Therapists read a foot's angle from this scale at the bedside, to about 5 degrees, on either side of the machine. It lies in a round case, on a ledge with a 50 mm bore inside a 53.2 mm seat. Thin double-sided tape holds it there and keeps it from turning.

A red pointer turns over it. The pointer's underside runs 2.3 mm above the ledge, its tip is 21 mm from the centre, and its 5.4 mm sleeve passes through the middle. It swings through 80 degrees, and is set to its zero as the dial is put together.

A clear lens covers everything, so there is no wear or wet. The face must lift out to reach screws behind it. 4,000 a year.

Engraving laminate suits a scale like this: cutting through the top layer shows the colour below, so the marks need no printing. A laser engraves the ticks and cuts the disc in the same run, so scale and edge stay concentric.

The disc is 53 mm across, 0.2 mm under its seat, and 1.5 mm thick, which leaves 0.8 mm under the pointer, less the thin tape. A 7 mm hole clears the sleeve by 0.8 mm all round.

Ticks stand every 10 degrees, and half a space gives the 5 degrees asked for. They run from 18.5 to 23 mm radius, so the pointer's tip at 21 mm ends among them. At 0.75 mm wide, with more than 3 mm between centres, they stay apart to the eye. They are 0.3 mm deep. A thin ring at 12 mm radius frames the hub.

The 36 ticks go right round, and all but one are alike. The face fits at any angle and on either side, and the pointer alone sets the zero. Without figures, the angle has to be counted in ticks from there. With 36 equal ticks, nothing would show which one is zero once the pointer has moved, and the therapist couldn't read the angle. So one tick is 2 mm wide instead of 0.75, which still leaves 1.8 mm to the ticks beside it. The pointer is set to zero on that tick, at whatever angle the face lies.

CAD program (CadQuery, mm):

```python
"""Dial face."""

import cadquery as cq

FACE_D = 53
FACE_T = 1.5
FACE_HOLE = 7
TICK_R0, TICK_R1, TICK_W, TICK_DEPTH, TICK_STEP, SCALE_RING = 18.5, 23, 0.75, 0.3, 10, 12
ZERO_TICK, ZERO_W = 270, 2  # the wide tick, on which the pointer is set to zero

face = (
    cq.Workplane("XY")
    .circle(FACE_D / 2)
    .circle(FACE_HOLE / 2)
    .extrude(FACE_T)
    .faces(">Z")
    .workplane(origin=(0, 0, FACE_T))
    .circle(SCALE_RING + TICK_W / 2)
    .circle(SCALE_RING - TICK_W / 2)
    .cutBlind(-TICK_DEPTH)
    .polarArray((TICK_R0 + TICK_R1) / 2, 0, 360, 360 // TICK_STEP)
    .rect(TICK_R1 - TICK_R0, TICK_W)
    .cutBlind(-TICK_DEPTH)
    .polarArray((TICK_R0 + TICK_R1) / 2, ZERO_TICK, 360, 1)
    .rect(TICK_R1 - TICK_R0, ZERO_W)
    .cutBlind(-TICK_DEPTH)
)

result = face
```
